The rear roof of an indoor switchgear cell closes the top and carries one busbar. Datum: middle of the cell's top rear edge; x across, y forward, z up, in mm. Two side rails offer flat tops at z 0, from x 368 to 398 each side, with 4.9 holes at x ±383, y 270, 390 and 555. Two busbar uprights have front faces at y 33, with 4.9 holes at x ±329 and ±369, z 13. Insulators stand at x ±349, y 335 on M12 bolts; a fault pushes each with 1000 N, 134 above the sheet. M12 lifting eyes pass at x ±383, y 233, and an M10 earth bolt at x -343, y 108. A second roof sheet laps the front at y 562, with 4.9 holes at x ±90 and ±270. Neighbouring cells start at x ±400. Live copper keeps the part behind y 680 and above z -60. We build 400 cells a year.

This is a plate held along three edges with a free front, so stiffness there decides its shape. I cut it by laser from 2 mm galvanised sheet and fold it; all holes come with the blank.

The plate is 796 wide, which leaves 2 mm to each neighbouring cell, and rests on both side rails. At the back a 22 mm upstand lies against the uprights and is riveted to them. At the front, y 610, a flange hangs 30 mm down and stiffens the edge between the rails. It is 732 wide, so it drops between the rail flanges with 2 mm to spare at each end.

A fault puts 1000 × 0.134 = 134 N m on each insulator's foot. The insulator holes at x 349 are only 19 mm inside the rail flanges, so most of this passes into the rails over a short width of sheet. Holes are 13 for M12, 11 for M10 and 4.9 for the rivets.

The model, in CadQuery:

```python
"""Roof. Origin: the middle of the cell's top rear edge."""

import cadquery as cq


def grid(us, vs):
    return [(u, v) for u in us for v in vs]


def both(*values):
    return [side * v for v in values for side in SIDES]


WIDTH = 800
HALF = WIDTH / 2
SIDES = (-1, 1)
T = 2  # body sheet, and its inner bend radius
RIVET_HOLE = 4.9
CLEAR = {4: 4.5, 5: 5.5, 6: 6.6, 8: 9, 10: 11, 12: 13}
INSIDE_HALF = HALF - 34
FLANGE_HOLES_X = 383
LIFT_Y = (233, 976)
UPRIGHT_X = 349
UPRIGHT_D = 33
UPRIGHT_FOOT_X = 20
UPRIGHT_RIVET_Z = 13
ROOF_BAR_Y = 335
ROOF_FRONT, ROOF_RIVETS_Y = 610, (270, 390, 555)
WEDGE_BACK = 575
WEDGE_RIVETS_X = (-270, -90, 90, 270)
EARTH_BAR_X = -343
EARTH_ROOF_Y = 108


def holes(plane, spots, d):
    """Circles on the plane, to be extruded through the sheet as cutters."""
    return plane.pushPoints(spots).circle(d / 2)


# Roof sheet with its rear flange turned up
sheet = (
    cq.Workplane("YZ")
    .moveTo(UPRIGHT_D, 22)
    .lineTo(UPRIGHT_D, 2 * T)
    .tangentArcPoint((UPRIGHT_D + 2 * T, 0), relative=False)
    .lineTo(ROOF_FRONT - 5, 0)
    .lineTo(ROOF_FRONT - 5, T)
    .lineTo(UPRIGHT_D + 2 * T, T)
    .tangentArcPoint((UPRIGHT_D + T, 2 * T), relative=False)
    .lineTo(UPRIGHT_D + T, 22)
    .close()
    .extrude(HALF - T, both=True)
)

# Front lip turned down
lip = (
    cq.Workplane("YZ")
    .moveTo(ROOF_FRONT, -30)
    .lineTo(ROOF_FRONT, -T)
    .tangentArcPoint((ROOF_FRONT - 2 * T, T), relative=False)
    .lineTo(ROOF_FRONT - 10, T)
    .lineTo(ROOF_FRONT - 10, 0)
    .lineTo(ROOF_FRONT - 2 * T, 0)
    .tangentArcPoint((ROOF_FRONT - T, -T), relative=False)
    .lineTo(ROOF_FRONT - T, -30)
    .close()
    .extrude(INSIDE_HALF, both=True)
)

top = cq.Workplane("XY")
rear = cq.Workplane("XZ", origin=(0, UPRIGHT_D, 0))

rivets = grid(both(FLANGE_HOLES_X), ROOF_RIVETS_Y) + grid(WEDGE_RIVETS_X, [WEDGE_BACK - 13])
bolts = grid(both(UPRIGHT_X), [ROOF_BAR_Y]) + grid(both(FLANGE_HOLES_X), LIFT_Y[:1])
upright_rivets = grid(both(UPRIGHT_X - UPRIGHT_FOOT_X, UPRIGHT_X + UPRIGHT_FOOT_X), [UPRIGHT_RIVET_Z])

result = (
    sheet.union(lip)
    .cut(holes(top, rivets, RIVET_HOLE).extrude(T))
    .cut(holes(top, bolts, CLEAR[12]).extrude(T))
    .cut(holes(top, [(EARTH_BAR_X, EARTH_ROOF_Y)], CLEAR[10]).extrude(T))
    .cut(holes(rear, upright_rivets, RIVET_HOLE).extrude(-T))
)
```
